Main housing of a light, hand-turned water valve: 25 bar, 37.5 on test, 90 °C. 200,000 a year, on presses with two dies and no side cores. Origin at the ball's centre, X along the pipe, Z up the stem; sizes in mm.

- Port at +X: G1 female, at least 12 of thread, spanner grip, end within X 37.
- Cap: M39 × 1, flange seating at X -18, spigot reaching X -9.
- Ball: 37.5.
- Seat: 31.08 press rim at X 12; 30 heel standing at X 15.6. Inside the heel its lip bends back 0.3, then must land.
- Stem: 10.44, inserted from inside; 13.8 collar, its washer bearing at Z 21.5. Two O-rings, 11 outside, need a 10.5 bore at Z 26 and 30.
- Handle: hub underside at Z 34, skirt at Z 33. Its tabs (radius 11 to 13.2, down to Z 27.8) need a stop at -Y, 4.3 wide at radius 12, for 4 N m.

The shell must be thin but free of pores, so I forge it in CW617N brass, plate it with nickel, then bore and thread it. With two dies and no cores it is forged solid. The dies part through the pipe and neck axes, with hexagon corners on the parting and the stop lug along the pull, drafted 3°.

The chamber is 38 mm inside and 41 outside, a 1.5 mm wall between ribs: 3.75 × 38 / (2 × 1.5) = 48 MPa on test.

The seat's floor falls away by 8° inside the heel. At the 25 mm throat that leaves 0.35 mm, enough for the lip to bend and then land.

The neck's bore steps in from 14 to 11.5 mm at Z 21.5, so the collar cannot pass. A 14° cone, 2 mm long, then narrows it to 10.5 mm and closes the O-rings gently. The neck ends at Z 33.8, 0.2 mm below the hub. The port has 14 mm of thread.

The model, in CadQuery:

```python
"""Body."""

import cadquery as cq
from math import radians, tan

G1_D = 33.249
G1_CORE = 30.5
PORT_THREAD, PORT_DEPTH, MOUTH_D, THROAT_D = 14, 15.7, 33.8, 25
HEX_AF, HEX_D, HEX_BLEND, FACE_D, END_CHAMFER = 37, 41, 3, 37.6, 1.2
BODY_END, JOINT = 33, 18
COLLAR_D, COLLAR_END = 43.4, -14.5
BAND_D, BAND_END = 42.2, -6.7
BELLY_D, BELLY_END = 41, 7.7
WAIST_D, WAIST_START = 36.6, 11
STEP, HEX_START, HEX_FULL = 1.2, 15, 17
RIB_D, RIB_FOOT, RIB_H, RIB_FLANK, RIB_DROP, RIB_END = 43.2, 7.4, 4, 35, 8.5, 12
RIB_BLEND = 0.6
NECK_D, NECK_BLEND = 17.4, 1.5
NECK_TOP = 33.8  # the handle lands here before the stem can drop onto the ball
LUG_W, LUG_H, LUG_Z, LUG_ROOT, LUG_REACH = 4.8, 6.6, 29, 7, 14.5
FORGE_DRAFT = 3
CHAMBER_D, CHAMBER_END = 38, 6
JOINT_D = 39
JOINT_THREAD = 10
STEM_BORE, THRUST_D, THRUST_Z = 10.5, 14, 21.5  # stepped bore that keeps the stem in
LEAD_IN, LEAD_ANGLE = 2, 14  # cone that closes the O-rings into the bore
EDGE = 0.3
POCKET_D, POCKET_START = 31, 11.5  # pocket depths, seat thickness and ball hold +-0.05
POCKET_DISH = 8  # degrees by which the floor falls away behind the seat's lip
SEAT_BACK = 15.6
SEAT_HEEL_D = 30


def slope(angle):
    return tan(radians(angle))


def pocket_floor(d):
    """Where the dished floor of a seat pocket lies at the diameter d."""
    return SEAT_BACK + (SEAT_HEEL_D - d) / 2 * slope(POCKET_DISH)


def waterway(end):
    """Half section of a seat pocket, the throat behind it and the G1 port that opens at end."""
    floor, thread = end - PORT_DEPTH, end - PORT_THREAD
    return [(POCKET_START, POCKET_D / 2), (pocket_floor(POCKET_D), POCKET_D / 2), (pocket_floor(THROAT_D), THROAT_D / 2),
            (floor - EDGE, THROAT_D / 2), (floor, THROAT_D / 2 + EDGE), (floor, G1_CORE / 2), (thread, G1_CORE / 2),
            (thread, G1_D / 2), (end - (MOUTH_D - G1_D) / 2, G1_D / 2), (end, MOUTH_D / 2), (end, 0)]


def hexagon(length):
    """Spanner hexagon along X with blunt, blended corners, one of them at the top."""
    flat, corner = HEX_AF / 2, HEX_AF * slope(30)
    return (
        cq.Workplane("YZ")
        .polyline([(0, corner), (-flat, corner / 2), (-flat, -corner / 2),
                   (0, -corner), (flat, -corner / 2), (flat, corner / 2)])
        .close().extrude(length)
        .intersect(cq.Workplane("YZ").circle(HEX_D / 2).extrude(length))
        .edges("|X").fillet(HEX_BLEND)
    )


def end_chamfer(end):
    """Half section of the cut that takes the corners off a hexagon's end."""
    clear = FACE_D / 2 + (HEX_D - FACE_D)
    return [(end, FACE_D / 2), (end, clear), (end - 2 * END_CHAMFER, clear)]


def turned(points):
    """Solid turned about X from a half section."""
    return cq.Workplane("XY").polyline(points).close().revolve(360, (0, 0, 0), (1, 0, 0))


def turned_blended(points, start, end):
    """Solid turned about X from a half section whose corners between start and end are blended."""
    corners = cq.selectors.BoxSelector((start, 0, -1), (end, COLLAR_D, 1))
    section = cq.Sketch().polygon([*points, points[0]]).vertices(corners).fillet(2)
    return cq.Workplane("XY").placeSketch(section).revolve(360, (0, 0, 0), (1, 0, 0))


def body_outside():
    """The outside of the body, solid, with its ends at their finished places."""
    # Barrel, stepping down from the band to the waist
    barrel = turned_blended(
        [(-JOINT, 0), (HEX_FULL, 0), (HEX_FULL, WAIST_D / 2), (WAIST_START, WAIST_D / 2), (BELLY_END, BELLY_D / 2),
         (BAND_END + STEP, BELLY_D / 2), (BAND_END, BAND_D / 2), (-JOINT, BAND_D / 2)],
        COLLAR_END, HEX_START)

    # Neck, blended into the barrel
    neck_root = cq.selectors.BoxSelector((-NECK_D, -NECK_D, 15), (NECK_D, NECK_D, 25), boundingbox=True)
    outside = (
        barrel.union(cq.Workplane("XY").circle(NECK_D / 2).extrude(NECK_TOP))
        .edges(neck_root).fillet(NECK_BLEND)
    )

    # Six ribs run from the collar into the corners of the hexagon
    foot_z, crest_y = COLLAR_D / 2 - RIB_H, RIB_FOOT / 2 - RIB_H * slope(RIB_FLANK)
    crest = turned_blended(
        [(-JOINT, 0), (HEX_FULL, 0), (HEX_FULL, HEX_D / 2), (RIB_END, HEX_D / 2),
         (RIB_DROP, RIB_D / 2), (-JOINT, RIB_D / 2)],
        COLLAR_END, HEX_START)
    rib = (
        cq.Workplane("YZ", origin=(-JOINT, 0, 0))
        .polyline([(-RIB_FOOT / 2, foot_z), (RIB_FOOT / 2, foot_z), (crest_y, COLLAR_D / 2), (-crest_y, COLLAR_D / 2)])
        .close().extrude(JOINT + HEX_FULL)
        .intersect(crest)
        .edges(cq.selectors.BoxSelector((COLLAR_END, -RIB_D, WAIST_D / 2), (HEX_START, RIB_D, RIB_D)))
        .fillet(RIB_BLEND)
    )
    for k in range(1, 6):
        outside = outside.union(rib.rotate((0, 0, 0), (1, 0, 0), 60 * k))
    # The flanks are blended where they meet the barrel
    outside = (
        outside.faces("#X")
        .edges(cq.selectors.BoxSelector((COLLAR_END, -RIB_D, -RIB_D), (HEX_START, RIB_D, RIB_D)))
        .filter(lambda e: e.distance(barrel.val()) < 0.01)
        .fillet(RIB_BLEND)
    )
    outside = outside.union(rib)  # the top rib, which the neck breaks, has no blend at its root

    # Joint collar
    outside = outside.union(turned_blended(
        [(-JOINT, 0), (COLLAR_END + 2 * STEP, 0), (COLLAR_END + 2 * STEP, BELLY_D / 2),
         (COLLAR_END, COLLAR_D / 2), (-JOINT, COLLAR_D / 2)],
        COLLAR_END - STEP, COLLAR_END + STEP))

    # Hexagon
    outside = outside.union(
        turned([(HEX_START, 0), (BODY_END, 0), (BODY_END, COLLAR_D / 2), (HEX_FULL, HEX_D / 2),
                (HEX_START, WAIST_D / 2)])
        .intersect(hexagon(BODY_END)))

    # Stop lug
    section = (
        cq.Sketch().rect(LUG_W, LUG_H)
        .vertices("<Y").fillet(2).reset()
        .vertices(">Y").fillet(1.4).reset()
    )
    lug = (
        cq.Workplane("XZ", origin=(0, -LUG_ROOT, LUG_Z))
        .placeSketch(section).extrude(LUG_REACH - LUG_ROOT, taper=FORGE_DRAFT)
    )
    lug_root = cq.selectors.BoxSelector(
        (-LUG_W, -NECK_D / 2 - 1, LUG_Z - LUG_H), (LUG_W, -LUG_ROOT, LUG_Z + LUG_H), boundingbox=True)
    return (
        outside.union(lug)
        .edges(lug_root).fillet(0.55)
        .faces("|Y").faces(">Z").edges().fillet(0.9)
    )


# Cap thread, ball chamber and port
body = (
    body_outside()
    .cut(turned([(-JOINT, 0), (-JOINT, JOINT_D / 2), (JOINT_THREAD - JOINT, JOINT_D / 2),
                 (JOINT_THREAD - JOINT, CHAMBER_D / 2), (CHAMBER_END, CHAMBER_D / 2), *waterway(BODY_END)]))
    .cut(turned(end_chamfer(BODY_END)))
)

# Stem bore with its thrust face and a lead-in for the O-rings
mouth = STEM_BORE / 2 + LEAD_IN * slope(LEAD_ANGLE)
stem_bore = (
    cq.Workplane("XZ")
    .polyline([(0, 0), (THRUST_D / 2, 0), (THRUST_D / 2, THRUST_Z), (mouth, THRUST_Z),
               (STEM_BORE / 2, THRUST_Z + LEAD_IN), (STEM_BORE / 2, NECK_TOP - EDGE),
               (STEM_BORE / 2 + EDGE, NECK_TOP), (0, NECK_TOP)])
    .close().revolve(360, (0, 0, 0), (0, 1, 0))
)
body = body.cut(stem_bore)

result = body
```
